The video antenna of a small racing aircraft sits in a round housing made of a dome and a cup. This ring joins them. Heights are from the ring's middle.

- Dome above and cup below: both 34 mm outside, 31.6 mm inside, their rims at +1.2 and -1.2 mm.
- The cup's inside narrows from 2.3 mm below the middle.
- All three are bonded and must come out concentric.
- Copper wires inside reach 14.1 mm from the axis, just below the ring's middle. The ring is lowered over them and must not touch them.
- It must not screen 5.8 GHz.
- Crashes shake the joint; the whole antenna weighs under 10 g.
- 1,500 a year.

The ring has to centre two thin shells and give glue something to hold, in the 1.7 mm between the wires and the shells' inner wall. A plain band would only butt against the rims, so it has a spigot on each side.

Each spigot is 1 mm high, which ends just above the point where the cup narrows. It is 31.36 mm across, 0.12 mm clear all round for glue, and tapers toward its end to find its way in. At 1 mm thick it leaves a bore of 29.36 mm, so the wires stay about 0.6 mm clear.

Between the spigots the band is 34 mm across and 2.4 mm high, flush with both shells. It is moulded in ABS, which doesn't screen the signal. The two sides are alike, so the mould parts in the middle and the ring fits either way up.

The model, in build123d:

```python
"""Antenna ring. The ring that centres dome and cup, and to which both are bonded."""

from build123d import *

DOME_D = 34
DOME_WALL = 1.2
BAND_H = 2.4
SPIGOT_H, SPIGOT_T, MOULDED_PLAY = 1, 1, 0.12


def turned(profile):
    """The solid of a profile (radius, z) about the z axis."""
    return Solid.revolve(Face(Wire.make_polygon([(r, 0, z) for r, z in profile])), 360, Axis.Z)


r, h = DOME_D / 2, BAND_H / 2
spigot = r - DOME_WALL - MOULDED_PLAY
half = [(spigot - SPIGOT_T, h + SPIGOT_H), (spigot - 0.2, h + SPIGOT_H), (spigot, h), (r, h)]
with BuildPart() as ring:
    add(turned(half + [(x, -z) for x, z in reversed(half)]))

result = ring.part
```
